- Six of these pull the two end plates of a sealed camera drum on to the drum's ends.
- Datum: the inner faces of the plates' spigots, which are 146 mm apart when both plates seat on the drum. The plates must seat before the rods do.
- The rods stand on a 152 mm circle. The drum's wall is 6.5 mm outside their axes.
- M4 x 20 countersunk screws come through 12 mm of plate at each end.
- The drum is 6061 aluminium. The head hangs at the end of an arm, so grams count.
- Allow 1.5 kN of pull in each rod from tightening.
- One plate is fitted with all its rods on the bench; the other goes on last.
- Inside the drum it is dry.
- 72 a year.

A length of hexagon bar does this with two cuts and two tapped holes. The flats give a spanner a hold while the first plate's screws are tightened.

The rod is 145.6 mm long, 0.4 mm less than the space, so the screws draw both plates hard on to the drum and never stop on the rod.

Each end has an M4 thread 10 mm deep; the screw fills nearly 8 of it. Bar of 8 mm across flats leaves 55 - 13 = 42 mm² round the thread, and 1.5 kN gives 36 MPa there. Its corners reach 4.6 mm from the axis, within the 6.5 mm to the drum's wall.

6061 is strong enough, and it expands with the drum, so the pull stays the same in heat and cold. Six steel rods would weigh some 240 g more.

The part in CadQuery (millimetres):

```python
"""Tie rod."""

import math
import cadquery as cq

DRUM_L = 158
DRUM_SPIGOT_L = 6
TIE_ROD_D = 8
PITCH = {2.5: 0.45, 3: 0.5, 4: 0.7, 5: 0.8, 6: 1, 8: 1.25, 10: 1.5, 12: 1.75, 16: 2}

TIE_ROD_L = DRUM_L - 2 * DRUM_SPIGOT_L - 0.4  # short, so that the plates are drawn on to the drum


def tapped(thread, depth):
    """Blind tapped hole, going down from the origin, with its core drilled deeper."""
    pitch = PITCH[thread]
    r, core = thread / 2, (thread - pitch) / 2
    drill_depth = depth + 3 * pitch
    return (
        cq.Workplane("XZ")
        .polyline([
            (0, 0),
            (r, 0),
            (r, -depth),
            (core, -depth),
            (core, -drill_depth),
            (0, -drill_depth - 0.6 * core),
        ])
        .close()
        .revolve(360, (0, 0), (0, 1))
    )


hole = tapped(4, 10)

rod = (
    cq.Workplane("XY")
    .polygon(6, TIE_ROD_D / math.cos(math.radians(30)))
    .extrude(TIE_ROD_L)
    .cut(hole.translate((0, 0, TIE_ROD_L)))
    .cut(hole.rotate((0, 0, 0), (1, 0, 0), 180))
)

result = rod
```
